Tools are bolted to this last part of a robot arm by an ISO 9409-1-50-4-M6 face, 31 mm in front of its rear face, plus two M6 screws 63 mm apart, square to the dowel. Depths count from the rear face. A driving ring, 69.9 mm across, enters to 11 mm and is held by eight M3 screws on a 63 mm circle, at 35, 65, 115 and 160 degrees from the dowel and mirrored. A circuit board, 51.5 x 16 mm with a 37 mm round middle, sits at 21 mm on two M2 screws 45 mm apart, its solder pins pointing forward 2 mm. An M12 socket faces outward on the dowel's side, centred at 12 mm, and twelve wires join it to the board. The drive twists with up to 36 N m, and the tools and load weigh 6.5 kg. The arm beside it is 78 mm across. Make 1,000 a year.

The standard face and the ring's seat must be coaxial, so boss, recess and bores are turned from 6061-T6 bar. Lobe, pockets and holes are then milled.

The body is 78 mm across, flush with the arm. In front stands the 63 mm boss, 6 mm high, with its 31.5 mm recess. At 36 N m each of the four M6 screws carries 36 / (4 x 0.025) = 360 N, easy for threads 10 mm deep.

From behind, a 70 mm bore 11 mm deep takes the ring. A slot to 21 mm seats the board, and a 39 mm pocket to 23.5 mm clears its solder pins. That leaves 1.5 mm of floor under the recess.

The M12 socket needs more wall than the round body has, so a lobe reaches out to a flat at 43.5 mm, where the socket's hexagon stands free. Only a 1.2 mm lip at the rear goes on to 44.75 mm. A 16 mm wide way leads its wires inward. The boss also has a shallow window, 1 mm deep. The flange is anodised.

CAD program (CadQuery, mm):

```python
"""Tool flange."""

import math
import cadquery as cq

WRIST_D = 78
LEAD_IN = 0.5
SLIP = 0.02
EDGE_BREAK = 0.4  # chamfer on cut edges that a hand meets
PITCH = {2: 0.4, 2.5: 0.45, 3: 0.5, 4: 0.7, 5: 0.8, 6: 1, 8: 1, 12: 1, 16: 1, 20: 1}
FLANGE_L, FLANGE_BOSS_D, FLANGE_BOSS_L, FLANGE_RECESS_D, FLANGE_PCD, FLANGE_PAIR, FLANGE_PIN_D = 31, 63, 6, 31.5, 50, 63, 6
FLANGE_LOBE_R, FLANGE_LOBE_W, FLANGE_BLEND_R, FLANGE_SOCKET_SEAT, FLANGE_SOCKET_Z, FLANGE_LIP_T = 44.75, 27, 4.5, 43.5, 12, 1.2
FLANGE_BORE, FLANGE_FLOOR, FLANGE_POCKET_D, FLANGE_POCKET_FLOOR, FLANGE_LEDGE = 70, 11, 39, 23.5, 21
FLANGE_WINDOW, FLANGE_WINDOW_AT, FLANGE_WINDOW_T = (6.5, 17), 23, 1
FLANGE_SLOT_L = 53
FLANGE_SLOT_W = 18
SOCKET_WAY_W = 16
TOOL_NECK_PCD = 63
TOOL_NECK_SCREWS = (35, 65, 115, 160, 200, 245, 295, 325)
TOOL_BOARD_HOLES = 45
FLANGE_BODY_L = FLANGE_L - FLANGE_BOSS_L
PAIR_SINK, PAIR_COUNTER_D = 10, 8


def ray(length, angle):
    """The point at a distance and an angle from the axis."""
    return length * math.cos(math.radians(angle)), length * math.sin(math.radians(angle))


def level(z):
    """A workplane across the axis."""
    return cq.Workplane("XY", origin=(0, 0, z))


def tapped(places, d, depth):
    """Cutter for threaded holes, with the drilled hole beyond the thread; a negative depth goes against the normal."""
    drilled = depth + math.copysign(3 * PITCH[d], depth)
    thread = places.circle(d / 2).extrude(depth)
    return thread.union(places.circle((d - PITCH[d]) / 2).extrude(drilled, combine=False))


def flange_outline():
    """The body's circle with the socket's lobe, blended in by two arcs a side."""
    r, nose, hollow = FLANGE_BLEND_R, FLANGE_LOBE_R - FLANGE_BLEND_R, WRIST_D / 2 + FLANGE_BLEND_R
    first = math.degrees(math.asin((FLANGE_LOBE_W / 2 - r) / nose))
    second = first + math.degrees(math.acos((nose ** 2 + hollow ** 2 - 4 * r * r) / (2 * nose * hollow)))
    (x1, y1), (x2, y2) = ray(nose, first), ray(hollow, second)
    x, y = (x1 + x2) / 2, (y1 + y2) / 2
    return (
        cq.Workplane("XY")
        .moveTo(*ray(FLANGE_LOBE_R, -first))
        .threePointArc((FLANGE_LOBE_R, 0), ray(FLANGE_LOBE_R, first))
        .tangentArcPoint((x, y), relative=False)
        .tangentArcPoint(ray(WRIST_D / 2, second), relative=False)
        .threePointArc((-WRIST_D / 2, 0), ray(WRIST_D / 2, -second))
        .tangentArcPoint((x, -y), relative=False)
        .tangentArcPoint(ray(FLANGE_LOBE_R, -first), relative=False)
        .close()
    )


socket_way = (
    cq.Workplane("XY")
    .box(FLANGE_BORE / 2 - 0.5, SOCKET_WAY_W, FLANGE_LEDGE - 2, centered=(False, True, False))
    .edges("|Z").fillet(4)
)

flange_slot = cq.Workplane("XY").slot2D(FLANGE_SLOT_L, FLANGE_SLOT_W, 90).extrude(FLANGE_LEDGE)

flange_window = (
    cq.Workplane("XY")
    .box(*FLANGE_WINDOW, FLANGE_WINDOW_T, centered=(True, True, False))
    .edges("|Z").fillet(2)
    .translate((-FLANGE_WINDOW_AT, 0, FLANGE_L - FLANGE_WINDOW_T))
)

# The flat across the lobe, on which the socket's hexagon stands free.
socket_flat = (
    cq.Workplane("XY")
    .box(FLANGE_BLEND_R, FLANGE_LOBE_W + 9, FLANGE_L, centered=(False, True, False))
    .edges("|X").fillet(6)
    .translate((FLANGE_SOCKET_SEAT, 0, FLANGE_LIP_T))
)

flange = flange_outline().extrude(FLANGE_BODY_L)
flange = flange.faces(">Z").edges().chamfer(LEAD_IN)
flange = flange.faces("<Z").edges().chamfer(EDGE_BREAK)
flange = (
    flange.cut(socket_flat)
    .union(level(0).circle(FLANGE_BOSS_D / 2 - SLIP / 2).extrude(FLANGE_L))
    .cut(level(FLANGE_L).circle(FLANGE_RECESS_D / 2).extrude(-FLANGE_BOSS_L))
    .faces(">Z").edges().chamfer(1)
)
flange = (
    flange.cut(level(0).circle(FLANGE_BORE / 2).extrude(FLANGE_FLOOR))
    .cut(level(0).circle(FLANGE_POCKET_D / 2).extrude(FLANGE_POCKET_FLOOR))
    .cut(flange_slot)
    .cut(socket_way)
    .cut(flange_window)
)

# Holes in the top face
pair = [(0, FLANGE_PAIR / 2), (0, -FLANGE_PAIR / 2)]
flange = (
    flange.cut(tapped(level(FLANGE_L).polarArray(FLANGE_PCD / 2, 45, 360, 4), 6, -10))
    .cut(level(FLANGE_L).center(FLANGE_PCD / 2, 0).circle(FLANGE_PIN_D / 2).extrude(-6))
    .cut(tapped(level(FLANGE_L).pushPoints(pair), 6, -(FLANGE_BOSS_L + 12)))
)
for x, y in pair:
    sink = PAIR_SINK / 2 + 0.1
    flange = flange.cut(cq.Workplane(obj=cq.Solid.makeCone(0, sink, sink, pnt=cq.Vector(x, y, FLANGE_L - PAIR_SINK / 2))))
flange = flange.cut(level(FLANGE_L).pushPoints(pair).circle(PAIR_COUNTER_D / 2).extrude(-FLANGE_BOSS_L))

# Holes from below, and the socket's thread
neck_screws = [ray(TOOL_NECK_PCD / 2, a) for a in TOOL_NECK_SCREWS]
board_screws = [(0, TOOL_BOARD_HOLES / 2), (0, -TOOL_BOARD_HOLES / 2)]
socket = cq.Workplane("YZ", origin=(FLANGE_SOCKET_SEAT, 0, FLANGE_SOCKET_Z))
flange = (
    flange.cut(tapped(level(FLANGE_FLOOR).pushPoints(neck_screws), 3, 6))
    .cut(tapped(level(FLANGE_LEDGE).pushPoints(board_screws), 2, 5.5))
    .cut(tapped(socket, 12, -10))
)

result = flange
```
